One conductor must carry 110 A from the top of a diode chip across to a neighbouring copper island. Datum: the chip's centre in plan, and the top of the islands in height.

It is soldered to an 11 mm square plate centred on the chip, whose top is at 1.75 mm, and to the island, which is free from x = 11.2 to 19.2 mm and 16 mm wide. Between them it passes three things at the opposite pole, with up to 1,600 V across: the chip's edge (x = 6.5, top at 1.15 mm), the 14 mm square plate under the chip (x = 7, top at 0.6 mm) and the chip's own island, which ends at x = 8.2 mm. Keep at least 1 mm from all three.

Silicone gel covers everything up to 10.3 mm. Both joints are made from solder preforms in one furnace pass, with no access afterwards. 100,000 a year.

A straight run at the height of the plate would pass only 0.6 mm above the chip's edge. So the strip rises beside the chip, crosses with its middle line at 6.8 mm, and comes down beyond the gap. It clears the chip's edge by 1.2 mm, the plate under the chip by 1.9 mm and the chip's island by 2.3 mm. Its top is at 7.3 mm, under 3 mm of gel.

It is copper ETP, 11 x 1 mm, which means 10 A/mm² at 110 A. The free part is only about 16 mm long and makes about 0.3 W cold and 0.4 W at 100 °C, which leaves through both ends.

The head covers the plate's width. The foot has 5.5 x 11 mm of flat sole on the island and ends at x = 18.5 mm. A 2 mm hole in the head lets gas out of the solder beneath.

A progressive die makes it, with four bends of 1.2 mm inside radius.

The model, in CadQuery:

```python
"""Anode bridge. Arches clear of the chip's rim and the cathode island; the hole vents the solder."""

import cadquery as cq

silicon_t = 0.4
solder_t = 0.05
chip_t = silicon_t + 3 * solder_t
upper_a = 11
buffer_t = 0.6
strip_t = 1
bend_r = 1.2
bridge_w, arch_x, arch_z, bridge_end, vent_d = 11, (6.3, 11.3), 6.8, 18.5, 2
bridge_head = 2 * buffer_t + chip_t + strip_t / 2

# Upper and lower side of the copper strip in x and z, with sharp bends
half_t = strip_t / 2
upper_line = [(-upper_a / 2, bridge_head + half_t), (arch_x[0] - half_t, bridge_head + half_t),
              (arch_x[0] - half_t, arch_z + half_t), (arch_x[1] + half_t, arch_z + half_t),
              (arch_x[1] + half_t, strip_t), (bridge_end, strip_t)]
lower_line = [(-upper_a / 2, bridge_head - half_t), (arch_x[0] + half_t, bridge_head - half_t),
              (arch_x[0] + half_t, arch_z - half_t), (arch_x[1] - half_t, arch_z - half_t),
              (arch_x[1] - half_t, 0), (bridge_end, 0)]
inside_bends = [upper_line[1], lower_line[2], lower_line[3], upper_line[4]]
outside_bends = [lower_line[1], upper_line[2], upper_line[3], lower_line[4]]

bridge = (
    cq.Workplane("XZ")
    .polyline(upper_line + lower_line[::-1])
    .close()
    .extrude(bridge_w / 2, both=True)
)
for bends, radius in ((inside_bends, bend_r), (outside_bends, bend_r + strip_t)):
    for x, z in bends:
        bridge = bridge.edges(cq.selectors.NearestToPointSelector((x, 0, z))).fillet(radius)

vent = cq.Workplane("XY").circle(vent_d / 2).extrude(arch_z)

result = bridge.cut(vent)
```
